400 a year of the hub that carries a track sprocket's two toothed plates on its shaft. Measure from the track's middle plane. The shaft is 35 mm, ground k6, with two opposite keys 10 mm wide and 63 mm long, centred on that plane. The hub is clamped endwise between steel bushes, 42 mm across, whose faces stand 32 mm either side of the plane.

The plates are 15 mm thick with a 56.3 mm bore and six 10.5 mm holes on an 88 mm circle. One goes on each side, held by M10 bolts with 6.4 mm heads. Carrying wheels begin 27 mm from the plane, with a 66 mm recess, 6 mm deep, round the shaft. The peak torque is 300 Nm, reversing, in mud.

The torque enters through two keys and leaves through bolted plates, so the hub is a sleeve with a flange in its middle. C45 is strong enough for the keyways; the part is turned, broached and drilled in a jig.

The sleeve is 64 mm long and fills the space between the bushes, so the end clamp is steel on steel. It is 56 mm across, which centres both plates and leaves 7.2 mm of wall over each keyway.

The flange is 110 mm across and 10 mm thick. Half of it, a plate and a bolt head add up to 5 + 15 + 6.4 = 26.4 mm, just inside the wheels at 27 mm. Six M10 threads run right through it. Three bolts enter from each side, so each plate is held by its own three and every thread has the full 10 mm.

The part in build123d (millimetres):

```python
"""Sprocket hub."""

import math
from functools import cache
from build123d import *

LEAD_IN = 0.6
HOUSING_HALF = 32
SHAFT_END_D = 35
KEY_W = 10
SPROCKET_HUB_D = 56
SPROCKET_FLANGE_D = 110
SPROCKET_FLANGE_T = 10
SPROCKET_PCD = 88


def polar(length, degrees):
    return Vector(length * math.cos(math.radians(degrees)), length * math.sin(math.radians(degrees)))


def lathe_section(points):
    """Half section (diameter, z) in the XZ plane; a third number chamfers that corner."""
    with BuildSketch(Plane.XZ) as section:
        Polygon(*((p[0] / 2, p[1]) for p in points), align=None)
        for p in points:
            if len(p) > 2:
                chamfer(section.vertices().sort_by_distance((p[0] / 2, p[1], 0))[0], p[2])
    return section.sketch


def bolt_circle(pcd, count, first=0):
    return [tuple(polar(pcd / 2, first + 360 * k / count))[:2] for k in range(count)]


KEYWAY_TOP = SHAFT_END_D / 2 + 3.3  # DIN 6885


@cache
def make_sprocket_hub():
    half = [(SPROCKET_FLANGE_D, SPROCKET_FLANGE_T / 2, LEAD_IN), (SPROCKET_HUB_D, SPROCKET_FLANGE_T / 2), (SPROCKET_HUB_D, HOUSING_HALF, 1), (SHAFT_END_D, HOUSING_HALF, LEAD_IN)]
    with BuildPart() as hub:
        revolve(lathe_section([(p[0], -p[1], *p[2:]) for p in half[::-1]] + half), Axis.Z)
        Box(2 * KEYWAY_TOP, KEY_W, 2 * HOUSING_HALF, mode=Mode.SUBTRACT)
        with Locations(*bolt_circle(SPROCKET_PCD, 6)):
            Hole(10 / 2)
    return hub.part


result = make_sprocket_hub()
```
